A vertical pinion shaft passes from a gearbox frame up into a guide. This ring holds the shaft's upper bearing and lines up the two housings. z 0 is the joint between them, on the shaft's axis.

- Frame below: seat 28.00 mm across and 4 mm deep, with a ledge inside it 27.1 mm across. The frame reaches only 12.35 mm from the axis on one side and 10.3 mm on the other, so the seat is open there. The walls of the housing around it stand 15 mm from the axis on both sides.
- Guide above: bore 14.00 mm across and 2.1 mm deep, then a 9.6 mm hole.
- Bearing 685: 5 x 11 x 5 mm, from z -4 to z 1, inserted from below. Its outer ring is 9.4 mm across inside.
- The shaft's collar above the bearing is 6.6 mm across. The shaft needs 0.1 mm of upward float.
- Two 2 mm pins, pushed into the guide from below, 9.9 mm from the axis, must not fall out.
- Load on the bearing: about 60 N radial and 20 N axial.
- Volume: 1,500 a year.

Three diameters must share one axis: the frame's seat, the guide's bore and the bearing. Turning all three in one chucking gives that directly, and 6061-T6 is ample for 60 N.

The flange is 27.98 mm across and 4 mm high, so it fills its seat flush and is shut in between the ledge and the guide without screws. At the frame's two open sides it stands out, 1 mm clear of the housing. Its flat top also closes the holes of the two pins, which lie between the 7 mm spigot radius and the 14 mm rim.

The spigot is 13.98 mm across and 2 mm high. It ends 0.1 mm short of the guide's bore, so the flange seats first.

The bearing's bore is 11 mm and runs up to z 1.1, which leaves the 0.1 mm of float. Above it a lip with a 9.6 mm hole overlaps only the outer ring, and the 6.6 mm collar turns freely inside. Lead-ins of 0.3 mm help the ring and bearing enter.

The model, in CadQuery:

```python
"""Bearing ring. Holds the upper bearing, centres the frame under the guide, and shuts the two pins in."""

import cadquery as cq

LEAD_IN = 0.3
SHAFT_BEARING = (5, 11, 5, 6.9, 9.4)
SHAFT_LIP_D = 9.6
UPPER_BEARING_Z = -4
SHAFT_FLOAT = 0.1
RING_D = 28
RING_H = 4
SPIGOT_D = 14
SPIGOT_H = 2
RING_PLAY = 0.02
COLLAR_Z = UPPER_BEARING_Z + SHAFT_BEARING[2]


def turned(profile):
    """A solid of revolution about z through (radius, z) points."""
    return cq.Workplane("XZ").polyline(profile).close().revolve(360, (0, 0), (0, 1))


outer, spigot, seat = (RING_D - RING_PLAY) / 2, (SPIGOT_D - RING_PLAY) / 2, SHAFT_BEARING[1] / 2
ring = turned([(seat + LEAD_IN, -RING_H), (outer - LEAD_IN, -RING_H), (outer, LEAD_IN - RING_H), (outer, 0), (spigot, 0),
               (spigot, SPIGOT_H - LEAD_IN), (spigot - LEAD_IN, SPIGOT_H), (SHAFT_LIP_D / 2, SPIGOT_H), (SHAFT_LIP_D / 2, COLLAR_Z + SHAFT_FLOAT),
               (seat, COLLAR_Z + SHAFT_FLOAT), (seat, LEAD_IN - RING_H)])

result = ring
```
